Six cable bundles rise through a window in a steel equipment shelf. They must be held above and below it, so that none rubs on the edge or pulls on its plugs.

Measure from the window's centre at the shelf's top face: x along the window, z up.
- The shelf is 2 mm steel. The window is 200 x 90 mm, and its rubber edging covers 6 mm of the shelf round it and stands 1.5 mm high.
- The bundles are 8 to 16 mm thick and rise side by side, 28 mm apart, centred on x 0. Each needs a tie at z -137 and one at z 68.
- One more bundle is tied at x 0, z -137 on the other face, and another runs level past x ±115, z 38.
- The push-in ties need 7 mm holes.
- A fitter may tug any tie with 50 N.
- Indoor use, 100 pieces a year.

A flat upright plate can stand on the shelf and hang through the window at once, so no bends are needed. It is laser cut from 3 mm S235, with all 15 tie holes in the same cut.

The tongue below the shelf is 170 mm wide. It takes the six lanes and leaves 13.5 mm to the rubber at each end of the window. Above the shelf the plate widens to 256 mm for the two outer ties.

It stands on two feet, each 18 mm wide, which are welded to the shelf. They begin at x ±110, outside the edging, which ends at x ±106. Between them the plate is cut 6 mm clear of the shelf, so the rubber can be pushed on afterwards.

The feet are the plate's weakest section. A 50 N tug at an outer lower tie, 70 mm off the middle, puts up to 79% of its moment on the nearer foot. The moment is highest at the foot's top, 143 mm above the tie. That makes 50 x 143 x 0.79 / 27 = 209 MPa, below the steel's 235.

A 2 mm shelf is too weak under that foot. It takes half the moment on each side of the weld, on 18 mm of sheet: 50 x 137 x 0.79 / 2 / 12 = 225 MPa, and its DC01 steel may yield from 140. The shelf's designer is therefore asked for 3 mm sheet, which brings it down to 50 x 137 x 0.79 / 2 / 27 = 100 MPa. The edging must suit 3 mm, and the M4 screws of the controls on the shelf must be 10 mm long instead of 8, to pass right through their weld nuts. The shelf's top face stays in place, so the plate fits it as drawn below, but it must not be welded on until the shelf is 3 mm.

CAD program (CadQuery, mm):

```python
"""Harness plate. Its feet are welded to the shelf and its tongue hangs through the window. Every bundle that rises to the controls is tied to it twice; x along the window from its centre, y is the height over the ground, with the shelf's top face at y 422"""

import cadquery as cq

SHELF_Z = 422
HARNESS_TIE_HOLE = 7
HARNESS_T, HARNESS_L, HARNESS_TONGUE, HARNESS_FOOT, HARNESS_Z = 3, 256, 170, 18, (262, 505)  # the plate that stands in the shelf's window
LOOMS, LOOM_STEP, LOOM_TIES_Z, HOOD_TIE = ("right", "left", "wheels", "buttons", "power", "front"), 28, (285, 490), (115, 460)  # the bundles that rise on it
GUARD_LIP = 6
LOOM_TIES = {name: [((k - (len(LOOMS) - 1) / 2) * LOOM_STEP, z) for z in LOOM_TIES_Z] for k, name in enumerate(LOOMS)}
BATTERY_TIES, HOOD_TIES = [(0, LOOM_TIES_Z[0])], [(side * HOOD_TIE[0], HOOD_TIE[1]) for side in (1, -1)]

foot, arch, (low, top) = HARNESS_L / 2 - HARNESS_FOOT, SHELF_Z + GUARD_LIP, HARNESS_Z
half = [(HARNESS_TONGUE / 2, low), (HARNESS_TONGUE / 2, arch), (foot, arch), (foot, SHELF_Z), (HARNESS_L / 2, SHELF_Z), (HARNESS_L / 2, top)]

plate = (
    cq.Workplane("XY")
    .polyline(half + [(-x, z) for x, z in half[::-1]])
    .close()
    .extrude(HARNESS_T / 2, both=True)
    .edges("|Z and (<Y or >Y)")
    .fillet(6)
    .faces(">Z")
    .workplane(origin=(0, 0, 0))
    .pushPoints(BATTERY_TIES + HOOD_TIES + [spot for spots in LOOM_TIES.values() for spot in spots])
    .hole(HARNESS_TIE_HOLE)
)

result = plate
```
